If a robot's elbow motor overruns, the forearm must hit something solid before cables and sensors suffer. Design that stop. Datum: the elbow's axis, x outward along the upper arm, y toward its front.

- It sits between the upper arm's two 3 mm plates, 46 mm apart inside, on an M4 bolt in 4.5 mm holes at x = 36, y = -32.
- The forearm has two 3 mm plates, their middles 16.5 mm to either side of the centre. Their straight edges lie 36 mm from the elbow's axis and are what strikes.
- The forearm folds toward the upper arm's front. The elbow works up to 160° between the arms. The stop must act after that, but before 163°.
- The motor can stall against it with 60 N·m.
- Outdoor use. One is made a year.

With the bolt's place fixed, the diameter sets the angle. A 12 mm sleeve meets the forearm's edges at 161°. With 10 mm it would be just over 163°, too late, and with 14 mm about 158°, inside the working range.

These angles hold for a centred sleeve. The bolt's play in the plates and in the sleeve lets it sit 0.5 mm off, and the 12 mm sleeve then acts anywhere from 159.7° to 162.1°. So push the sleeve away from the forearm while the bolt is tightened: it then acts at 162.1°, and a hard stop cannot shift it further.

At contact the edges press 24.4 mm from the elbow's axis, so the stalled motor pushes with 60 / 0.0244 = 2,460 N, half from each forearm plate. Each half acts 8 mm from the middle of the nearest upper plate. That bends the sleeve with 1,230 × 8 / 166 = 59 MPa. A printed sleeve would yield; 6061-T6 has more than four times that strength.

The sleeve is 46 mm long and also spaces the upper arm's plates, so the bolt can be tightened fully. Bright bar already has the 12 mm diameter. It only needs a 4.5 mm hole, drilled from both ends so that it does not wander, a cut to length and a small chamfer. It is then anodised.

The part in CadQuery (millimetres):

```python
"""Elbow stop. The edges of the forearm's plates meet it just past the elbow's range, and stall the motor.

It is drawn about its own axis, the bolt's, with one end on z = 0; the elbow's axis lies at x = -36, y = 32."""

import cadquery as cq

UPPER_Y = 23
CLEAR = {3: 3.4, 4: 4.5, 5: 5.5, 6: 6.6}

d = 12
bore = CLEAR[4]
length = 2 * UPPER_Y

result = (
    cq.Workplane("XY")
    .circle(d / 2)
    .circle(bore / 2)
    .extrude(length)
    .faces(">Z")
    .edges(cq.selectors.RadiusNthSelector(-1))
    .chamfer(0.3)
)
```
